A full freezer weighs 1,000 kg and stands on four castors. On an uneven floor two of them carry it, 500 kg each. We need the mount between each castor and the 3 mm deck sheet above it, the same piece at all four corners: 12,000 a year.

Sizes from the castor's axis:

- The castor's top plate is 100 mm (across the freezer) × 85 mm and 4 mm thick. Its four holes are 80 × 60 mm apart and take M8 × 12 screws from below. Some nuts above the sheet would be out of reach once the machinery is in.
- Toward the freezer's nearest side, the deck sheet ends at 62.8 mm. A frame stands on it there, with a 2 mm upright wall from 60.8 to 62.8 mm.
- Toward the nearest front or rear edge, the sheet is flat for 42 mm, then bends down.

The floor below gets mopped.

The load has to get from the castor to the frame's wall, which stands beyond the castor's own plate. This plate therefore reaches 62 mm out, under that wall. The other way it stops at 42 mm, where the sheet starts to bend. Both sizes are mirrored about the axis, which gives 124 × 84 mm and lets one piece fit every corner.

It is 8 mm thick for two reasons. An M8 × 12 screw has 8 mm left after the castor's plate, so it gets a full diameter of thread and ends flush with the upper face. Threads cut in the 3 mm sheet itself would have little more than two turns. For the same width, 8 mm also resists bending seven times as well as 3 mm (8² / 3²).

S235 is cheap, welds well and takes a thread. The flat outline is laser-cut with 6 mm corners, and the four holes are drilled and tapped M8. Their edges stay at least 8 mm from the plate's edge, clear of the weld. The threads are masked when the deck is powder-coated.

CAD program (CadQuery, mm):

```python
"""Castor doubler. Reaches from the castor to under the side frame."""

import cadquery as cq


def grid(xs, ys):
    return [(x, y) for x in xs for y in ys]


CASTOR_HOLES = grid((-30, 30), (-40, 40))
DOUBLER_T = 8

result = (
    cq.Workplane("XY")
    .box(84, 124, DOUBLER_T, centered=(True, True, False))
    .edges("|Z")
    .fillet(6)
    .faces(">Z")
    .workplane(origin=(0, 0, DOUBLER_T))
    .pushPoints(CASTOR_HOLES)
    .hole(8)  # M8
)
```
